This is the housing of a small air gripper that pulls sprues out of hot moulds. Measure from its rear face, which bolts to a flat block with holes for M3 at ±13 mm across and ±9 mm up; that block also closes the cylinder and brings the air, up to 0.8 MPa.

Inside, a 16 mm piston, 8 mm long, moves 17.4 mm forwards against a spring, and stops when a sleeve on it, ending at 24.6 mm, meets the housing. Its 10 mm stem ends in a cone that spreads the tails of two fingers. The fingers are 14 mm thick and swing sideways on 4 mm pins, 98 mm ahead and 8 mm to each side; their tails reach back to 70 mm. Each pin takes up to 480 N. An M5 x 0.5 switch must look at the stem from below, at 61 mm. We make 300 a year.

Cylinder, stem guide and finger pins must stay in line, so they share one block of 6061-T6. Bore and guide are cut in one set-up, and anodising gives them a harder surface.

The 16 mm bore is 42 mm deep: the sleeve's 24.6 mm plus the 17.4 mm stroke, so its floor is the end stop. From there a 10.1 mm hole guides the stem up to 52 mm. A recess 21 mm wide and 1.15 mm deep at the rear takes an O-ring.

Ahead of 52 mm a slot 14.1 mm high runs right across, so the fingers can swing out, and the switch sees the stem in it. The walls above and below are 4.95 mm thick. Each pin is held in both: 480 / (2 x 4.95 x 4) = 12 MPa. The switch's thread uses the lower wall.

The rear is 34 x 26 mm for the screws. Between 38 and 44 mm the body narrows to 28 x 24 mm, and it ends at 107 mm, 7 mm beyond the pins' far edge.

CAD program (CadQuery, mm):

```python
"""Gripper body."""

from math import radians, tan
import cadquery as cq

BOTH = (1, -1)
LEAD_IN, PIN_PRESS = 0.5, 0.02
SMALL_BORE = 16
FACE_SEAL = (21, 1.15)  # recess for an O-ring 18 x 1.5
GRIPPER_L = 107
GRIPPER_STEP = 44
GRIPPER_SLOT_X = 52
GRIPPER_REAR, GRIPPER_NOSE = (34, 26), (28, 24)
GRIPPER_SCREWS = [(a * 13, b * 9) for a in BOTH for b in BOTH]
GRIPPER_BORE_L = 42
WEDGE_D = 10
FINGER_PIVOT = (98, 8)
FINGER_T = 14
GRIP_SWITCH_X = 61


def turned(profile):
    """Revolves a profile of (x, diameter) about x."""
    return cq.Workplane("XY").polyline([(x, d / 2) for x, d in profile]).close().revolve(360, (0, 0, 0), (1, 0, 0))


def make_gripper_body():
    (w, h), (nose_w, nose_h), slot = GRIPPER_REAR, GRIPPER_NOSE, FINGER_T + 0.1
    rear = GRIPPER_STEP - 6

    body = (
        cq.Workplane("XZ")
        .polyline([
            (0, -h / 2), (rear, -h / 2), (GRIPPER_STEP, -nose_h / 2), (GRIPPER_L, -nose_h / 2),
            (GRIPPER_L, -slot / 2), (GRIPPER_SLOT_X, -slot / 2), (GRIPPER_SLOT_X, slot / 2), (GRIPPER_L, slot / 2),
            (GRIPPER_L, nose_h / 2), (GRIPPER_STEP, nose_h / 2), (rear, h / 2), (0, h / 2),
        ])
        .close()
        .extrude(w / 2, both=True)
    )
    for x, r in ((GRIPPER_SLOT_X, 5), (GRIPPER_STEP, 7)):
        body = body.edges("|Y").edges(cq.selectors.BoxSelector((x - 1, -1, -h), (x + 1, 1, h))).fillet(r)
    body = body.edges("|Y").edges(">X").edges(">Z or <Z").fillet(2)

    # narrower nose
    body = body.cut(
        cq.Workplane("XY")
        .pushPoints([((rear + GRIPPER_L) / 2, s * (w + nose_w) / 4) for s in BOTH])
        .box(GRIPPER_L - rear, (w - nose_w) / 2, 2 * h)
    )

    # seal recess, piston bore with its lead-in, and wedge bore
    seal_d, seal_depth = FACE_SEAL
    wedge_d, wedge_end = WEDGE_D + 0.1, GRIPPER_SLOT_X + 4
    body = body.cut(turned([
        (0, 0), (0, seal_d), (seal_depth, seal_d),
        (seal_depth, SMALL_BORE + 2 * LEAD_IN), (seal_depth + LEAD_IN, SMALL_BORE), (GRIPPER_BORE_L, SMALL_BORE),
        (GRIPPER_BORE_L, wedge_d), (wedge_end, wedge_d), (wedge_end, 0),
    ]))

    # M3 threads, 7 deep, with drilled points
    pilot = 2.5
    screw = turned([(0, 0), (0, 3), (7, 3), (7, pilot), (8, pilot), (8 + pilot / 2 / tan(radians(70)), 0)])
    for y, z in GRIPPER_SCREWS:
        body = body.cut(screw.translate((0, y, z)))

    # finger pivot pins
    pin_d = 4 - PIN_PRESS
    body = (
        body.copyWorkplane(cq.Workplane("XY", origin=(0, 0, nose_h / 2)))
        .pushPoints([(FINGER_PIVOT[0], s * FINGER_PIVOT[1]) for s in BOTH])
        .cskHole(pin_d, pin_d + 2 * LEAD_IN, 90)
    )

    # switch thread, M5 x 0.5
    return body.cut(
        cq.Workplane("XY", origin=(GRIP_SWITCH_X, 0, -nose_h / 2)).circle(5 / 2).extrude((nose_h - slot) / 2)
    )


result = make_gripper_body()
```
